- Middle body and fixed ring gear of a three-stage planetary gearbox; 100 a year.
- Datum: lower end face and axis. Sizes in mm.
- Planets, module 0.5, 20° pressure angle, mesh with 84 internal teeth of profile shift -0.3. They lie at heights 7.9 to 15.9, 20.6 to 28.6 and 38.4 to 51.4.
- Lower housing: spigot 43.96 x 2, then a 38 boss up to 7.3; four M4 screws on a 52 circle at 45° and every 90°, reaching 8 in.
- Upper cap: its face at height 60, spigot 43.96 x 3.5; four M3 screws on a 52 circle at 0° and every 90°, reaching 7.5 in; two 4 mm dowels at 22.5° and 202.5°, 8 in.
- Both neighbours are 60 across.
- Peak: 723 N on each of four teeth in the top stage; about 81 N m passes to the dowels.
- Grease must be refillable from the front, at 270°.

All three planet sets want the same 84 teeth, so one broach pass cuts a single toothed length from 7.3 to 51.5 mm. That shapes the rest: both ends are bored to 44 mm, wider than the 42.95 mm tooth roots, so the broach runs in and out freely. The same bores centre the two neighbours.

With 723 N on a tooth of module 0.5, aluminium is out. I turn the body from 42CrMo4, broach it, harden the teeth, then grind the end seats, so that hardening does not spoil their fit.

At 60 mm outside, the end walls are 8 mm thick. The 52 mm screw circle runs down their middle and leaves 2 mm either side of an M4 thread. The dowel holes are 3.98 mm, a press fit.

The M4 grease hole enters 5 mm above the lower face, between two housing screws and below the teeth. A countersink lets its plug sit below the surface.

The part in CadQuery (millimetres):

```python
"""Ring housing."""

from math import acos, cos, degrees, pi, radians, sin, tan
import cadquery as cq

PITCH = {2.5: 0.45, 3: 0.5, 4: 0.7, 5: 0.8}
SINK = 2.24  # ISO 10642 head, in diameters
LEAD = 0.5  # lead-in chamfer
PRESS = 0.02
PLATE_Z, PLATE_T = 36, 5
DECK = PLATE_Z + PLATE_T
GEARBOX_D = 60
INPUT_H = 31
RING_H = 60
RING_Z = DECK + INPUT_H
FACE_PCD = 52  # the usual output face of a size 60 gearhead
SPIGOT_D = 44
BOSS_H = 7.3
THREAD_DEPTH = 9
DOWEL_D = 4
DOWEL_DEPTH = 8
DOWEL_ANGLE = 22.5
PLUG_Z, PLUG_SUNK = 77, 0.4
MODULE, PRESSURE_ANGLE, BACKLASH = 0.5, 20, 0.02
RING_TEETH = 84
RING_SHIFT = -0.3
RING_BORE = 41
STAGES = (1, 2, 3)
FACE = {1: 8, 2: 8, 3: 13}
CARRIER_T = {1: 4, 2: 6, 3: 6}
WASHER_T = 0.5
END_PLAY = 0.1
CHEEK_T = 3
WASHER_Z, PLANET_Z, CARRIER_Z = {1: RING_Z + BOSS_H}, {}, {}
for s in STAGES:
    PLANET_Z[s] = WASHER_Z[s] + WASHER_T + END_PLAY + (CHEEK_T + END_PLAY if s == 3 else 0)
    CARRIER_Z[s] = PLANET_Z[s] + FACE[s] + END_PLAY
    WASHER_Z[s + 1] = CARRIER_Z[s] + CARRIER_T[s]
RING_TEETH_Z = (WASHER_Z[1], CARRIER_Z[3])


def polar(r, angle):
    return r * cos(radians(angle)), r * sin(radians(angle))


def drill_depth(size, depth):
    """How deep the tap drill goes for a blind thread."""
    return depth + 3 * PITCH[size]


def tapped_holes(body, plane, places, size, depth):
    """Blind threads at the given places, with their tap drill's run-out."""
    return (
        body.copyWorkplane(cq.Workplane(plane))
        .pushPoints(places)
        .hole(size, depth)
        .pushPoints(places)
        .hole(size - PITCH[size], drill_depth(size, depth))
    )


def flank(teeth, shift, backlash, low, high, count=3):
    """(radius, half angle of the tooth) along an involute."""
    alpha = radians(PRESSURE_ANGLE)
    base = MODULE * teeth / 2 * cos(alpha)
    half = (pi / 2 + 2 * shift * tan(alpha) - backlash / MODULE) / teeth + tan(alpha) - alpha
    low = max(low, base)
    radii = [low + (high - low) * k / (count - 1) for k in range(count)]
    return [(r, degrees(half - tan(acos(base / r)) + acos(base / r))) for r in radii]


def gear_outline(plane, teeth, shift, backlash, root, tip):
    """An involute gear with a tooth on +x."""
    side, step = flank(teeth, shift, backlash, root, tip), 360 / teeth
    (_, foot), (middle, waist), (_, crest) = side
    outline = plane.moveTo(*polar(root, -foot))
    for at in (k * step for k in range(teeth)):
        outline = (
            outline.threePointArc(polar(middle, at - waist), polar(tip, at - crest))
            .threePointArc(polar(tip, at), polar(tip, at + crest))
            .threePointArc(polar(middle, at + waist), polar(root, at + foot))
            .threePointArc(polar(root, at + step / 2), polar(root, at + step - foot))
        )
    return outline.close()


FACE_SCREWS = [polar(FACE_PCD / 2, 45 + 90 * k) for k in range(4)]
CAP_SCREWS = [polar(FACE_PCD / 2, 90 * k) for k in range(4)]
DOWELS = [polar(FACE_PCD / 2, DOWEL_ANGLE + 180 * k) for k in range(2)]
RING_ROOT_R = MODULE * (RING_TEETH / 2 + 1.25 + RING_SHIFT)

TOP = cq.Plane(origin=(0, 0, RING_H), xDir=(1, 0, 0), normal=(0, 0, 1))
BOTTOM = cq.Plane(origin=(0, 0, 0), xDir=(1, 0, 0), normal=(0, 0, -1))

low, high = (z - RING_Z for z in RING_TEETH_Z)
ring = (
    cq.Workplane("XZ")
    .polyline([
        (SPIGOT_D / 2, 0), (GEARBOX_D / 2, 0), (GEARBOX_D / 2, RING_H), (SPIGOT_D / 2, RING_H),
        (SPIGOT_D / 2, high), (RING_BORE / 2 - 1, high), (RING_BORE / 2 - 1, low), (SPIGOT_D / 2, low),
    ])
    .close()
    .revolve(360, (0, 0), (0, 1))
    .faces("<Z or >Z")
    .edges(cq.selectors.RadiusNthSelector(0))
    .chamfer(LEAD)
)

ring = tapped_holes(ring, TOP, CAP_SCREWS, 3, THREAD_DEPTH)
ring = ring.copyWorkplane(cq.Workplane(TOP)).pushPoints(DOWELS).hole(DOWEL_D - PRESS, DOWEL_DEPTH + 1)
ring = tapped_holes(ring, BOTTOM, FACE_SCREWS, 4, THREAD_DEPTH + 1)

# grease plug
plug_end = PLUG_SUNK + (GEARBOX_D - SPIGOT_D) / 2
plug = (
    cq.Workplane("YZ", origin=(0, -GEARBOX_D / 2, PLUG_Z - RING_Z))
    .polyline([
        (0, 0), (0, SINK * 2 + PLUG_SUNK), (SINK * 2 - 2 + PLUG_SUNK, 4 / 2), (plug_end, 4 / 2), (plug_end, 0),
    ])
    .close()
    .revolve(360, (0, 0), (1, 0))
)
ring = ring.cut(plug)

teeth = gear_outline(
    cq.Workplane("XY", origin=(0, 0, low - 0.2)), RING_TEETH, RING_SHIFT, -BACKLASH, RING_BORE / 2, RING_ROOT_R
).extrude(high - low + 0.4)

result = ring.cut(teeth)
```
